- At the tail of a small quadcopter, this piece keeps two antennas pointing rearward and takes the tug on the battery lead at each cell change.
- Datum: top of the lower plate, midway between the motors; tail toward +y, millimetres.
- Post: 3.5 across, knurled, at (0, 22.5), standing between the lower plate and an upper one at z = 15.
- The lower plate's tail is 1.8 thick, 6.5 wide at y = 21.1 and 5.4 at y = 22.5.
- Flight board, in front of the post: it reaches back to y = 20.3. Its rear nut rises to z = 6.1, and the screw in that nut, at y = 18, to z = 7.2.
- Video antenna: a sleeve 2.6 across. Control aerial: a ferrule 1.4 across. Both enter from the front.
- Battery lead: two soft wires, each 1.7 across.
- Propeller tips pass at x = ±7.6, 10.7 or more above the datum.
- It must not turn on the post.
- 600 a year, used outdoors.

A round post cannot stop a soft sleeve from turning, so two lugs reach 1.2 mm down and straddle the tapered tail of the plate. The sleeve has a 3.4 mm seat on the 3.5 mm post and is 15.1 mm high, so the plates squeeze it by 0.1 mm.

Low on each side is a tube 4.1 mm long and 0.2 mm smaller than its antenna: 2.4 and 1.2 mm. Higher up, a loop on one side has a slot 1.5 mm wide and 3.6 mm high. The two wires lie in it one above the other, and it pinches them to take a tug before the solder joints do; how hard it grips is to be tested. The loop reaches 6.2 mm from the centre, 1.4 mm short of the blade tips.

TPU gives the stretch for all of these grips. The piece is injection moulded, parted through the post's axis; a side core forms the seat, and pins on the front half form the tubes.

CAD program (build123d, mm):

```python
"""Antenna mount. A sleeve for the rear standoff, squeezed between the plates, with a tube for each antenna and a loop that grips the battery lead. z = 0 is the deck."""

from build123d import *

POST_X, POST_FRONT, POST_REAR = 7.3, -29, 22.5
POSTS = [(-POST_X, POST_FRONT), (POST_X, POST_FRONT), (0, POST_REAR)]
NECK_W = 10.6
NECK_REAR = 16
KEEL_TIP_W = 3.4
KEEL_END = POST_REAR + 2.5
POST_D = 3.5
POST_H = 15
LEAD_IN, SQUEEZE = 0.3, 0.1  # at the mouth of each seat, and between the plates
POST_SEAT = 3.4  # stretched over the standoff's knurl
TAIL_FRONT, TAIL_REAR, TAIL_STEP, TAIL_W = 19.9, 25.2, 21.1, 5.4
TAIL_SLOT = 2.9  # the sleeve's lower half is open toward the board
TUBE_X, TUBE_Z, TUBE_OUT, TUBE_HEEL = 3.6, 3, 5.6, 4.4
TUBE_GRIP = 0.2  # each tube is this much smaller than its antenna
KEY_H = 1.2  # two lugs straddle the bottom plate's tail and clock the mount
LOOP_X, LOOP_Z, LOOP_OUT, LOOP_LOW, LOOP_W, LOOP_H = -4.2, 11.6, -6.2, 7.4, 1.5, 3.6
ANTENNA_D = 2.6
FERRULE_D = 1.4


def outline(corners):
    """A face through corners (x, y, radius), counter-clockwise."""
    with BuildSketch(mode=Mode.PRIVATE) as sketch:
        Polygon(*[corner[:2] for corner in corners], align=None)
        for x, y, radius in corners:
            if radius:
                fillet(sketch.vertices().sort_by_distance((x, y, 0))[0], radius)
    return sketch.sketch_local


def both_sides(corners):
    """Corners of the +x half, from the bottom up, completed by their mirror images."""
    return corners + [(-x, y, radius) for x, y, radius in reversed(corners) if x]


def keel_half_width(y):
    """Of the bottom plate's tail."""
    return (NECK_W + (KEEL_TIP_W - NECK_W) * (y - NECK_REAR) / (KEEL_END - NECK_REAR)) / 2


def seat(diameter, length):
    """The room for a pin that enters at z = 0, with its lead-in."""
    radius = diameter / 2
    return turned([(0, 0), (radius + LEAD_IN, 0), (radius, LEAD_IN), (radius, length), (0, length)])


def tail_tubes(length):
    """The rooms of the video antenna and of the aerial, which enter from the front."""
    return [Location((x, TAIL_STEP, TUBE_Z), (-90, 0, 0)) * seat(diameter - TUBE_GRIP, length) for x, diameter in ((TUBE_X, ANTENNA_D), (-TUBE_X, FERRULE_D))]


def turned(profile):
    """A solid of revolution about z from corners (radius, z)."""
    with BuildPart() as part:
        with BuildSketch(Plane.XZ):
            Polygon(*profile, align=None)
        revolve(axis=Axis.Z)
    return part.part


half, height = TAIL_W / 2, POST_H + SQUEEZE
tubes = both_sides([(TUBE_HEEL, 0, 0), (TUBE_OUT, TUBE_Z - 1, 1.5), (TUBE_OUT, TUBE_Z + 2, 1.5), (half, TUBE_Z + 2.6, 0)])
loop = [(LOOP_OUT, LOOP_LOW, 0.6), (0, LOOP_LOW, 0), (0, height, 0), (LOOP_OUT + 1.2, height, 0.6), (LOOP_OUT, POST_H - 1.6, 0.6)]
key = [(keel_half_width(POST_REAR), POST_REAR), (keel_half_width(TAIL_STEP), TAIL_STEP), (TUBE_HEEL, TAIL_STEP), (TUBE_HEEL, POST_REAR)]
middle = Plane.XZ.offset(-POST_REAR)
with BuildSketch(middle) as section:
    Rectangle(TAIL_W, height, align=(Align.CENTER, Align.MIN))
    add(outline(tubes))
    add(outline(loop))
    with Locations((LOOP_X, LOOP_Z)):
        SlotOverall(LOOP_H, LOOP_W, rotation=90, mode=Mode.SUBTRACT)
with BuildPart() as mount:
    extrude(section.sketch, amount=POST_REAR - TAIL_STEP)
    extrude(section.sketch, amount=POST_REAR - TAIL_REAR)
    with BuildSketch(middle):
        with Locations((0, LOOP_LOW)):
            Rectangle(TAIL_W, height - LOOP_LOW, align=(Align.CENTER, Align.MIN))
    extrude(amount=POST_REAR - TAIL_FRONT)
    with BuildSketch():
        Polygon(*key, align=None)
        mirror(about=Plane.YZ)
    extrude(amount=-KEY_H)
    add(tail_tubes(TAIL_REAR - TAIL_STEP), mode=Mode.SUBTRACT)
    with Locations(POSTS[2]):
        add(seat(POST_SEAT, height), mode=Mode.SUBTRACT)
        Box(TAIL_SLOT, POST_D, LOOP_LOW, align=(Align.CENTER, Align.MAX, Align.MIN), mode=Mode.SUBTRACT)

result = mount.part
```
